- Two per robot, 600 a year: each holds a buffer that catches a vertical arm at one end of its stroke.
- Datum: the near face of a 15 mm thick carriage plate. The arm runs 24 mm off it.
- Seat: the plate's edge, with two M4 threads in the middle of its thickness, 8 mm apart along the edge. At one end a 12 mm steel block lies between, and the screws pass through it into the plate.
- Buffer: 16 mm across and 12 mm high, with an M5 stud 6 mm long. It must stand in the gap, 12 mm off the plate, pointing away from the seat.
- Behind the plane of the seat an idler turns, as little as 1 mm away.
- Load: up to 800 N on the buffer, toward the seat: the drive's full push plus the arm's weight.
- Moulding hall, some oil.

The buffer's middle overhangs the plate by 12 mm, so 800 N bends the lug with 9,600 N mm where it leaves the edge. A bar 16 x 6 mm has 96 mm³ there, which gives 100 MPa. That is comfortable for S235. The two M4 screws sit 7.5 mm behind the edge and pull 640 N each.

The thickness also suits the buffer: its 6 mm stud ends flush underneath, where the idler leaves only 1 mm. The 16 mm width is that of the buffer. At 35 mm long, the lug ends level with the buffer's rim and 4 mm short of the arm.

With no bend or pocket to make, it is sawn from bright flat bar, and a jig places two holes and one thread. The same piece serves both ends of the stroke, turned over.

The model, in FreeCAD:

```python
"""Buffer lug, lying on its seat at z = 0. x counts from the plate's far face, so the datum, its near face, is at x = 15."""

import FreeCAD as App
import Part
from FreeCAD import Vector

GUIDE_H = 24
Y_PLATE_T = 15
Z_PAD_D = 16
LUG_W, LUG_T, LUG_SCREWS = 16, 6, 8                 # two lugs carry the Z buffers between plate and arm, over and under the idlers
CLEARANCE = {2.5: 2.9, 3: 3.4, 4: 4.5, 5: 5.5, 6: 6.6, 8: 9}


def passage(m, at, depth):
    return [Part.makeCylinder(CLEARANCE[m] / 2, depth, p) for p in at]


def tapped(m, at, depth):
    return [Part.makeCylinder(m / 2, depth, p) for p in at]


def span(size, middle=0):
    return middle - size / 2, middle + size / 2


Z_PAD_X = Y_PLATE_T + GUIDE_H / 2
LUG_HOLES = {
    "screws": passage(4, [Vector(Y_PLATE_T / 2, y, 0) for y in span(LUG_SCREWS)], LUG_T),
    "buffer": tapped(5, [Vector(Z_PAD_X, 0, 0)], LUG_T),
}

lug = Part.makeBox(Z_PAD_X + Z_PAD_D / 2, LUG_W, LUG_T, Vector(0, -LUG_W / 2, 0))
for holes in LUG_HOLES.values():
    lug = lug.cut(holes)

result = lug
Part.show(result)
```
